A scanning sonar stands on the bow of an underwater vehicle, where the slack tether can drag across it. It needs a guard that it can see through.

1. The sonar's head is 66 mm across and rises 89 mm above its mounting flange.
2. The flange is 94 mm across. It has four holes for M4 screws on an 81 mm circle, and the guard shares these.
3. The tether may pull sideways with 100 N at the guard's top.
4. The head looks all round, so block as little of the circle as the load allows, and tell us how much.
5. Seawater, to 600 m. No metal in the beam.
6. Twelve a year.

Two crossed hoops on a ring leave only four uprights in the sonar's view. That shape would take many set-ups to mill, and twelve a year don't pay for a mould, so it is printed in PA12 powder as one piece.

Each upright is 9 x 9 mm. If the four share 100 N as free posts, 90 mm tall, each bends with 25 × 90 = 2,250 N·mm, or 18.5 MPa. The joined tops make the real figure lower. From the sonar's axis an upright hides about 12.8°, so four hide about 51° of the circle. Thinner bars would see more and bear less.

The hoops clear the head by 7 mm at the sides and 5 mm on top. The side gap leaves room for the guard to lean. PA12 has a modulus of about 1,700 MPa, so under the 100 N free posts would lean 25 × 90³ / (3 × 1,700 × 547) = 6.5 mm. Even posts whose tops can't tilt would lean a quarter of that, 1.6 mm, so with a gap of 1.5 mm the guard would press on the sonar's head. The hoops' outer corners have 18 mm radii, so the tether slides off. The uprights reach 49 mm from the axis, so the ring that carries them is 100 mm across, 68 mm inside and 8 mm thick. Its four 4.5 mm holes lie midway between the uprights, where a key can reach the screws.

The model, in build123d:

```python
"""Sonar cage."""

import math
from build123d import *

CLEAR = {3: 3.4, 4: 4.5, 5: 5.5, 6: 6.6, 8: 9, 10: 11, 12: 13}
CAGE_PCD = 81
CAGE_BASE, CAGE_H, CAGE_BAR, CAGE_R = (100, 68, 8), 100, 9, 44.5  # the uprights stand 7 mm off the head, as the tether can make them lean
X, Y, Z = Vector(1, 0, 0), Vector(0, 1, 0), Vector(0, 0, 1)
UP, DOWN = (Align.CENTER, Align.CENTER, Align.MIN), (Align.CENTER, Align.CENTER, Align.MAX)


def polar(radius, degrees):
    return radius * math.cos(math.radians(degrees)), radius * math.sin(math.radians(degrees))


def ring(pcd, count, start=0):
    return [polar(pcd / 2, start + 360 * k / count) for k in range(count)]


def facing(point, z=Z, x=None):
    """A place whose z points that way."""
    return Location(Plane(origin=point, x_dir=x or (Y if abs(Vector(z).X) > 0.99 else X), z_dir=z))


def outline(corners, radius=0):
    """A polygon with round corners: (x, y), or (x, y, its own radius)."""
    with BuildSketch() as shape:
        Polygon(*[c[:2] for c in corners], align=None)
        for c in corners:
            if r := c[2] if len(c) > 2 else radius:
                fillet(shape.vertices().sort_by_distance((*c[:2], 0))[0], r)
    return shape.sketch


def drill(places, d, depth):
    with Locations(*places):
        Cylinder(d / 2, depth, align=DOWN, mode=Mode.SUBTRACT)


def on(points, z, way=Z):
    return [facing((x, y, z), way) for x, y in points]


def rod(d, z0, z1, mode=Mode.ADD):
    with Locations((0, 0, z0)):
        Cylinder(d / 2, z1 - z0, align=UP, mode=mode)


d, bore, t = CAGE_BASE
inner, outer = CAGE_R - CAGE_BAR / 2, CAGE_R + CAGE_BAR / 2
with BuildPart() as p:
    rod(d, 0, t)
    rod(bore, 0, t, Mode.SUBTRACT)
    for plane in (Plane.XZ, Plane.YZ):
        with BuildSketch(plane):
            add(outline([(-outer, t), (-inner, t), (-inner, CAGE_H - 6, 10), (inner, CAGE_H - 6, 10), (inner, t), (outer, t), (outer, CAGE_H + 2, 18), (-outer, CAGE_H + 2, 18)]))
        extrude(amount=CAGE_BAR / 2, both=True)
    drill(on(ring(CAGE_PCD, 4, 45), t), CLEAR[4], t)

result = p.part
```
